Please design the end washer for a small roller clutch in a prosthetic shoulder. It holds the clutch's hexagon on its shaft and carries the belt pulley, whose pull must not reach the clutch's loose cage.

Take the hexagon's end face as datum. The shaft ends 0.2 mm behind it and has an M3 thread. The cage ends 0.1 mm behind it; its other end lies 9.7 mm behind the datum, in a fixed race with 0.2 mm of room all round. The pulley is bonded to the cage; its bore is 21 mm and runs on for 3.8 mm past the datum. The belt pulls sideways with about 25 N plus its tension, and its middle runs 0.45 mm behind the datum. Cage and pulley rock a few degrees against the shaft whenever the drive reverses, and otherwise all turn together. Clutch grease is present. We build 12 arms a year.

The washer clamps on the hexagon alone: the shaft ends 0.2 mm short of it and the cage 0.1, so the cage stays free to rock.

I let the rim do the second job. At 20.98 mm it is a journal inside the pulley's bore of 21, with 0.02 mm of play, and is turned to suit the bore as measured. The belt's pull then goes through rim and clamped hexagon into the shaft. Between its chamfers the rim is 2.9 mm long, so 25 N and as much again for tension make only 0.8 MPa on average, and it merely rocks, so it needs no bush.

The screw alone would allow a thinner washer. An M3 countersunk head is about 1.9 mm deep, so 2 mm would take it flush.

That is too thin to keep all the pull off the cage. The belt's middle lies 0.75 mm behind the rim, which would be only 1.4 mm long. With an easy 0.1 mm of play, the pulley would tip until the cage's far end, 10 mm from there, touched the race with 0.75/10 of the pull: about 4 N of 50. So the washer is 3.5 mm thick, with an M3 x 10 screw, and its rim has only 0.02 mm of play. It still ends inside the pulley, and the cage's far end strays by 0.01 + 0.02 x 10/2.9 = 0.08 mm, within its 0.2. At 2 mm thick the same close rim would let it stray by 0.15, with little left for a washer clamped off centre. The rim now holds the pulley upright by itself, with 63 N at its inner edge and 13 N the other way at its outer one.

It is a plain turned disc with one countersunk hole. Stainless 303 cuts cleanly on the lathe and doesn't rust.

The model, in FreeCAD:

```python
"""Clutch washer. Its rim is the pulley's journal, and takes the belt's pull off the cage.
The datum, the hexagon's end face, is at z = -5; the washer runs outward from it to z = -8.5, where the screw's head lies."""

import FreeCAD as App
import Part
from FreeCAD import Vector

SLIP = 0.02  # on diameter; the rim is turned to suit the pulley's bore as measured
LEAD = 0.3  # lead-in chamfer
CLEAR = {2: 2.4, 2.5: 2.9, 3: 3.4, 4: 4.5}
SUNK_HEAD = 2.24  # ISO 10642, times the thread
CLUTCH_L = 5
CAGE_SEAT = 21
WASHER_T = 3.5  # a rim long enough to keep the pulley from tipping the cage onto its race


def sunk_holes(thread, face, end, at):
    """Clearance holes, countersunk at the face."""
    way = Vector(0, 0, end - face)
    wide, narrow = SUNK_HEAD * thread, thread
    tools = []
    for x, y in at:
        p = Vector(x, y, face)
        tools.append(Part.makeCylinder(CLEAR[thread] / 2, abs(end - face), p, way))
        tools.append(Part.makeCone(wide / 2, narrow / 2, (wide - narrow) / 2, p, way))
    return tools


washer = Part.makeCylinder((CAGE_SEAT - SLIP) / 2, WASHER_T, Vector(0, 0, -CLUTCH_L - WASHER_T))
washer = washer.makeChamfer(LEAD, [e for e in washer.Edges if isinstance(e.Curve, Part.Circle)])
for tool in sunk_holes(3, -CLUTCH_L - WASHER_T, -CLUTCH_L, [(0, 0)]):
    washer = washer.cut(tool)

result = washer.removeSplitter()
Part.show(result)
```
